Seal wanted for a drone's top hatch, to IP54, in rain and salt air. The opening measures 145 x 209 mm with 15 mm corner radii. Around it, a flat nylon rim and a nylon cover flange only 1.5 mm thick face each other. Solid stops hold them 2 mm apart once the cover is screwed down.

The stops are 9 mm across. From the centre of the opening they stand at x 0, y ±113 and at x ±81, y ±45 mm. The seal must pass inside them without touching.

Printed faces wander by a few tenths of a millimetre, and the thin flange cannot take a hard push: keep the total under 150 N. The cover is taken off for service, and the seal should stay on the hull. Quantity: 50 a year.

A thin flange and uneven printed faces call for something soft, so the seal is closed in shape but made of foam, laser-cut from 3 mm sheet in one piece. There is no joint to leak. The foam must be closed-cell EPDM, as an open-cell one would soak up rain and let it through.

In the 2 mm gap it is squeezed by a third. If the gap opens by 0.2 mm, it is still squeezed by about a quarter.

The inner edge follows the opening. The stops begin 4 mm outside that edge, so a 3.5 mm band leaves them 0.5 mm clear. The outside is then 152 x 216 mm with 18.5 mm corners. The band covers about 2,430 mm², so a foam that gives 0.035 N/mm² at a quarter squeeze, and about 0.05 at a third, pushes with 85 to 122 N, under the limit. It is stuck to the hull's rim.

CAD program (OpenSCAD, mm):

```openscad
// Dome gasket.

$fn = 96;

HATCH = [145, 209, 15];  // opening under the dome
GASKET_W = 3.5;
GASKET_T = 3;

module rounded_rect(width, depth, r) {
    offset(r = r)
        square([width - 2 * r, depth - 2 * r], center = true);
}

linear_extrude(GASKET_T)
    difference() {
        rounded_rect(HATCH[0] + 2 * GASKET_W, HATCH[1] + 2 * GASKET_W, HATCH[2] + GASKET_W);
        rounded_rect(HATCH[0], HATCH[1], HATCH[2]);
    }
```
